Three interlock levers on each breaker truck need a pivot under a steel sheet. I'd like one small part for all three places, 1500 a year.

Datum is the pivot's axis, a 10 mm pin lying level. The sheet's underside is 22 above it. The lever, 4.76 thick, turns 0.2 beside the part, on the same pin, and its boss is up to 22 in diameter. In the tightest place another sheet stands upright 11 mm from the axis, square to the lever's plane. On the axis's other side a 6 mm rod crosses that plane, its middle 10.5 mm away and 9 below the axis. The worst load is from a hook that stops the truck from being wound in, level and in the lever's plane. Winding takes 600 N, but a hand that meets the stop can put 20 N m on the crank. The greased screw, of 10 mm lead, needs 3.8 N m for each kilonewton, so that makes about 5 kN. Indoor use, no maintenance.

A flat tab welded by its top edge needs no screws through the sheet and no bend. It is laser-cut from 3.04 mm S235, tumbled, and plated together with the part it is welded into.

It is 20 wide, which keeps 1 mm from the neighbouring sheet. The 600 N of ordinary winding acts 22 mm below the weld: 13.2 N m on 3.04 × 20² / 6 = 203 mm³ gives 65 MPa. The lever's middle lies 4.1 mm beside the tab's, which adds a twist of 2.5 N m and 44 MPa of shear. Together that is about 100 MPa, low for S235.

The 5 kN of a blocked crank is too much: bending alone would reach 540 MPa against a yield of 235, and the truck could be forced in past the hook. A stouter tab would only pass the same 110 N m on to the sheet it hangs from. So the crank's designer is asked for a clutch that slips at 4 N m, and no truck may go out with a plain crank. Winding takes up to 3 N m, and 4 puts 1.05 kN on the hook, which is 175 MPa in the tab.

The hole is 10.2 for the pin. Below it the end is rounded almost to a half circle, 10 mm from the axis, so no corner stands out beyond the lever's boss. That also leaves 0.6 mm to the rod, which a square corner would hit.

CAD program (build123d, mm):

```python
"""Hook lug."""

import math
from itertools import pairwise
from build123d import *

PLATE = 3.04
CENTRE = [(0, 0)]
END_ROLLER = (10.2, 19, 10)
PIVOT_HOLE = END_ROLLER[0]
END_BEAM_Z = (806, 876)
DOOR_HOOK_PIVOT = (43, 851)
LUG_DROP = END_BEAM_Z[1] - PLATE - DOOR_HOOK_PIVOT[1]
PLANES = {"x": Plane.YZ, "y": Plane.XZ, "z": Plane.XY}
WAYS = {"x": Vector(1, 0, 0), "y": Vector(0, 1, 0), "z": Vector(0, 0, 1)}
CUT = Mode.SUBTRACT


def circles(d, spots=CENTRE):
    with BuildSketch(mode=Mode.PRIVATE) as sketch:
        with Locations(*spots):
            Circle(d / 2)
    return sketch.sketch


def joined(turns):
    """A face through corners (one point) and arcs (three points), with straight lines between them."""
    with BuildSketch(mode=Mode.PRIVATE) as sketch:
        with BuildLine():
            for this, following in pairwise([*turns, turns[0]]):
                if len(this) == 3:
                    ThreePointArc(*this)
                if (Vector(this[-1]) - Vector(following[0])).length > 1e-6:
                    Line(this[-1], following[0])
        make_face()
    return sketch.sketch


def outline(corners):
    """A polygon of corners (u, v) or (u, v, radius)."""
    turns = []
    for k, corner in enumerate(corners):
        here = Vector(corner[:2])
        if len(corner) == 2:
            turns.append([here])
            continue
        back, ahead = ((Vector(corners[i % len(corners)][:2]) - here).normalized() for i in (k - 1, k + 1))
        half = math.acos(back.dot(ahead)) / 2
        reach, crown = corner[2] / math.tan(half), corner[2] / math.sin(half) - corner[2]
        turns.append([here + back * reach, here + (back + ahead).normalized() * crown, here + ahead * reach])
    return joined(turns)


def prism(axis, start, end, sketch, mode=Mode.ADD):
    placed = Pos(WAYS[axis] * min(start, end)) * (PLANES[axis] * sketch)
    extrude(placed, amount=abs(end - start), dir=WAYS[axis], mode=mode)


def holes(axis, start, end, d, spots=CENTRE):
    prism(axis, start, end, circles(d, spots), CUT)


def pierce(axis, level, d, spots=CENTRE):
    """Holes through the sheet that has a face at this level."""
    holes(axis, level - PLATE - 1, level + PLATE + 1, d, spots)


with BuildPart() as part:
    prism("x", -PLATE, 0, outline([(-10, -10, 9.5), (10, -10, 9.5), (10, LUG_DROP), (-10, LUG_DROP)]))
    pierce("x", 0, PIVOT_HOLE)

result = part.part
```
